At the front of a micrometer's moving jaw, a tube with an M7 x 0.5 thread stands 2.5 mm out of the jaw's 16 mm hub. This part must hold the hub back against the tube's shoulder, also when the jaws are forced shut and push the hub outward with up to 490 N, and keep chips out of the works. Taking the hub's outer face as zero, a turning screw head 6 mm across reaches out to 6.6 mm, or 0.18 mm more with every tolerance against it, and must never be touched. The face is handled all day with oily fingers, and the part comes off only for service. Volume is 3,000 a year.

One blind, threaded cap does both jobs. It is turned from free-cutting steel 11SMnPb30 and satin chromed against sweat and oil.

The bore is 6.9 mm deep, 0.3 mm beyond the screw head, so 0.07 mm remains at the worst tolerances, the bore's own 0.05 mm included. The thread runs 4.5 mm in, well past the tube's 2.5 mm, so the cap's rim always lands on the hub before the thread ends. About 2.2 mm of thread engages, which 490 N shears at some 20 MPa. Beyond the thread the bore stays at 6.5 mm and clears the 6 mm head all round.

At 14.5 mm across, the cap sits inside the hub's outline and leaves no edge standing out. It is 7.6 mm long, which leaves a 0.7 mm floor that carries no load. The outer rim is rounded to 0.5 mm for the hand.

The part in FreeCAD (millimetres):

```python
"""End cap. The closed outer end is at x = 0; the open rim, at x = CAP_L, lands on the hub's outer face, the brief's zero."""

import FreeCAD as App
import Part
from FreeCAD import Vector

SMALL_EDGE = 0.15
FINE = 0.5
TUBE_SEAT_D = 7
CAP_D, CAP_L, CAP_R = 14.5, 7.6, 0.5
CAP_DEPTH = 6.9
CAP_TAP = 4.5

X_AXIS = Vector(1, 0, 0)

cap = Part.makeCylinder(CAP_D / 2, CAP_L, Vector(0, 0, 0), X_AXIS)

# Round the closed end and chamfer the open rim
end_edges = [e for e in cap.Edges if e.BoundBox.XMax < CAP_R]
cap = cap.makeFillet(CAP_R, end_edges)
rim_edges = [e for e in cap.Edges if e.BoundBox.XMin > CAP_L - SMALL_EDGE]
cap = cap.makeChamfer(SMALL_EDGE, rim_edges)

# Stepped bore, open at the rim
bore = Part.makeCylinder((TUBE_SEAT_D - FINE) / 2, CAP_DEPTH, Vector(CAP_L - CAP_DEPTH, 0, 0), X_AXIS)
seat = Part.makeCylinder(TUBE_SEAT_D / 2, CAP_TAP, Vector(CAP_L - CAP_TAP, 0, 0), X_AXIS)

result = cap.cut(bore).cut(seat)
Part.show(result)
```
